This is the cover of a shallow metal box, 235 × 220 mm, that screens the pulse electronics of a ground radar working up to 2.4 GHz. From its centre, the box's 6 mm walls have M3 threads at ±85 by ±107 and ±114.5 by ±85 mm, and a separate flat frame, 12 mm wide, is clamped over the edge by the same screws. On top it carries a 45 g coaxial switch with two M3 screws, 42 mm apart about the point (3, −20), and three coaxial connectors with 6.35 mm threads at (−74, −5), (60, −3) and (−4, 49); it rides on a vehicle outdoors, and two are needed a year.

Screening needs metal touching metal round the whole edge, so the cover is a flat plate with no coating.

I take 5052, which resists weather bare, laser cut to the box's full 235 × 220 mm so that it covers the walls completely. At 1.5 mm it is stiff enough for a 45 g switch and thick enough for pressed-in nuts.

- **Edge:** eight 3.4 mm holes match the walls. Between screws up to 170 mm apart, the frame on top helps to press the sheet down. That spacing is longer than the 125 mm wave at 2.4 GHz, so leakage must be measured.
- **Switch:** two 4.2 mm holes take M3 clinch nuts, so it can be changed without a spanner inside the box.
- **Connectors:** three 6.5 mm holes, a close fit on the threads, so that the connectors' nuts cover the gap.
- **Rain:** the frame dams water on the cover, and without a seal this would creep in past the connectors, the switch's screws and the edge. So a 3 mm bead of neutral-cure silicone goes round the connectors, the switch's foot and the frame's inner edge, and a 6 mm band along the outside joint between frame, cover and walls, to grip the metal on both sides of the cover's edge. Each screw head gets a dab over it, as the frame's screws sit 3 mm from the edge and leave no room for a bead round them. Laid from outside, the silicone doesn't part the metal. It goes on once leakage has been measured and before the radar goes outdoors; whoever later takes off the switch or the cover must cut it away and lay it afresh.

Nothing is bent, and the corners are rounded by 1 mm.

The part in CadQuery (millimetres):

```python
"""Radar lid. Once fitted and measured for leakage, it is sealed from outside with silicone."""

import cadquery as cq

CLEAR = {3: 3.4, 4: 4.5, 5: 5.5, 6: 6.6, 20: 21}
CLINCH_HOLE = {3: 4.2, 4: 5.4}
SMA_HOLE = 6.5
RADAR_BOX = (235, 220, 30)
RADAR_WALL = 6
RADAR_PLATE_T = 1.5
RADAR_SCREW_PITCH = 170
SWITCH_AT, SWITCH_HOLES, RADAR_JACKS = (3, -20), 42, [(-74, -5), (60, -3), (-4, 49)]


def corners(w, h):
    return [(i * w / 2, j * h / 2) for i in (-1, 1) for j in (-1, 1)]


def holes(d, points):
    return cq.Workplane("XY").pushPoints(points).circle(d / 2).extrude(RADAR_PLATE_T)


RADAR_SCREWS = corners(RADAR_SCREW_PITCH, RADAR_BOX[1] - RADAR_WALL) + corners(RADAR_BOX[0] - RADAR_WALL, RADAR_SCREW_PITCH)
SWITCH_SCREWS = [(SWITCH_AT[0] + s * SWITCH_HOLES / 2, SWITCH_AT[1]) for s in (-1, 1)]

result = (
    cq.Workplane("XY")
    .box(*RADAR_BOX[:2], RADAR_PLATE_T, centered=(True, True, False))
    .edges("|Z")
    .fillet(1)
    .cut(holes(CLEAR[3], RADAR_SCREWS))
    .cut(holes(CLINCH_HOLE[3], SWITCH_SCREWS))
    .cut(holes(SMA_HOLE, RADAR_JACKS))
)
```
